- Foot of a 6,000 mm floor rail for a travelling gantry; two are needed a year.
- An 8 mm upright web is welded along its centre line over the full length. The web carries a 90 mm wide rail head, whose underside is 35 mm above this part.
- On the right-hand rail, five sleepers, 50 mm wide and 10 mm thick, are welded to the edge at x = 75, flush with the underside. They are 1,400 mm apart, from y = −2,900 to 2,700. A bearer, 80 mm wide and as thick, is welded on at y = 2,960.
- The gantry's retainers pass 11 mm above this part, 48 to 60 mm from the centre line on both sides. All screws must stay below them.
- Floor: a concrete slab up to 5 mm out of level. The rail is levelled first, then the gap is grouted.
- Hold-down: 12 mm concrete screws with 28 mm washers, driven from straight above, past the head.
- The rail must shift 3 mm each way on site, to set the gauge.
- Load: two wheels 940 mm apart, up to 2.2 kN each, anywhere along the rail.
- Indoors, with cement dust and wash water.

The part must spread the wheel load, level itself and leave its screws within reach. A 150 × 5 mm flat bar in S235 does this: it welds to the web and needs only sawing, drilling and tapping.

The head covers 45 mm each side of the centre line. With the anchors at 60 mm, a 28 mm washer lies between 46 and 74 mm when the rail is in mid-position, clear of the head and just inside the bar's edge. At full shift it reaches 2 mm under the head or past the edge, but still covers its hole. Ten anchors alternate from side to side, 600 mm apart but for the third. Their 18 mm holes give a 12 mm screw the 3 mm of shift each way. A 7.5 mm screw head on a 2 mm washer passes 1.5 mm under the retainers.

The third anchor's hole, at x = 60, is set 50 mm along, to y = −1,450. At an even spacing it would lie at y = −1,500, opposite a sleeper of the right-hand rail, which stands 5 mm above the bar: the washer would have 1 mm to the sleeper's end, no room for the weld, and at full shift would overlap it by 2 mm. At y = −1,450 there are 11 mm between washer and sleeper, however far the rail is shifted to set the gauge. Both rails are drilled alike.

Twelve M8 threads, in pairs 1,120 mm apart, take the levelling screws. A 12 mm long screw reaches 7 mm below the 5 mm bar, enough for the slab's 5 mm. Once grouted, the bar is supported everywhere, so it need not span between screws. The sawn ends get a 0.3 mm break.

The model, in CadQuery:

```python
"""Rail base."""

import cadquery as cq

BOTH = (1, -1)
EDGE_BREAK = 0.3  # filed on the cut edges of pieces that are too long to tumble
RAIL_L = 6000
BASE_W = 150
BASE_T = 5
ANCHORS = [(60 * (-1) ** k, 600 * k - 2700 + 50 * (k == 2)) for k in range(10)]  # the third makes way for a sleeper and its weld
ANCHOR_HOLE = 18
JACKS = [(60 * s, 1120 * k - 2800) for s in BOTH for k in range(6)]  # M8 threads, drawn as plain holes; their screws level the rail, by up to 7, and the gap is grouted


result = (
    cq.Workplane("XY")
    .box(BASE_W, RAIL_L, BASE_T, centered=(True, True, False))
    .faces(">Z")
    .workplane(origin=(0, 0, 0))
    .pushPoints(ANCHORS)
    .hole(ANCHOR_HOLE)
    .pushPoints(JACKS)
    .hole(8)
    # Chamfers both sawn ends of a length of stock.
    .faces("<Y or >Y")
    .edges()
    .chamfer(EDGE_BREAK)
)
```
